At each end of an air cylinder's stroke the piston lands on a loose steel washer. A soft ring behind the washer must stop it quietly and hold the washer in place between blows.
- Pocket: 45 mm bore. The back wall has a central opening of up to 33 mm.
- Washer: 26 x 44 mm. At rest its back is 7.8 mm from the pocket's back wall, and it must not rattle.
- At one end a 31 mm nut turns inside the ring. It ends 2.5 mm behind the back of the resting washer, which must not strike it.
- Blow: 11.4 kg at 500 mm/s, with up to 804 N of thrust still pushing.
- Air must pass between the ring's outside and its bore just behind the washer, as freely as through a 4 mm hole.
- Greased, at -10 to 60 °C.
- Two per unit, 1,200 a year.

Each blow brings ½ × 11.4 × 0.5² = 1.4 J, plus about 1.3 J from the thrust during 1.6 mm of travel. A TPU ring of 90 Shore A, 8 mm thick, should take this with about a fifth of its thickness and some 3 kN. That is an estimate to be tested. Of the 2.5 mm before the washer meets the nut, 1.6 mm of travel leaves 0.9 mm, so the test must also be run at 60 °C, where the ring is softest.

At 8 mm it is 0.2 mm thicker than its space, so it keeps the washer pressed home. It measures 44.8 mm outside, which centres it in the pocket, and 33.4 mm inside, so it clears the nut and nearly its whole back rests on the wall.

Both sides taper by 0.7 mm towards the washer. This gives the rubber room to bulge and lets the moulding leave its tool.

Four notches, 4 mm wide and 2.5 mm deep, cross the washer side. Together they open 40 mm² against 12.6 mm² for a 4 mm hole. The ring is injection moulded, with the gate on the rim at the flat back.

The model, in FreeCAD:

```python
"""Cushion."""

import FreeCAD as App
import Part
from FreeCAD import Vector

CUSHION_D = 44.8
CUSHION_BORE = 33.4
CUSHION_T = 8
CUSHION_TAPER = 0.7
VENTS, VENT_W, VENT_DEEP = 4, 4, 2.5

inner, outer = CUSHION_BORE / 2, CUSHION_D / 2
cushion = Part.makeCone(outer, outer - CUSHION_TAPER, CUSHION_T)
cushion = cushion.cut(Part.makeCone(inner, inner + CUSHION_TAPER, CUSHION_T))

# notches let the air pass under the washer
length = CUSHION_D - CUSHION_BORE
notch = Part.makeBox(
    length, VENT_W, 2 * VENT_DEEP,
    Vector((inner + outer) / 2 - length / 2, -VENT_W / 2, CUSHION_T - VENT_DEEP),
)
for k in range(VENTS):
    cushion = cushion.cut(notch.rotated(Vector(0, 0, 0), Vector(0, 0, 1), k * 360 / VENTS))

result = cushion
Part.show(result)
```
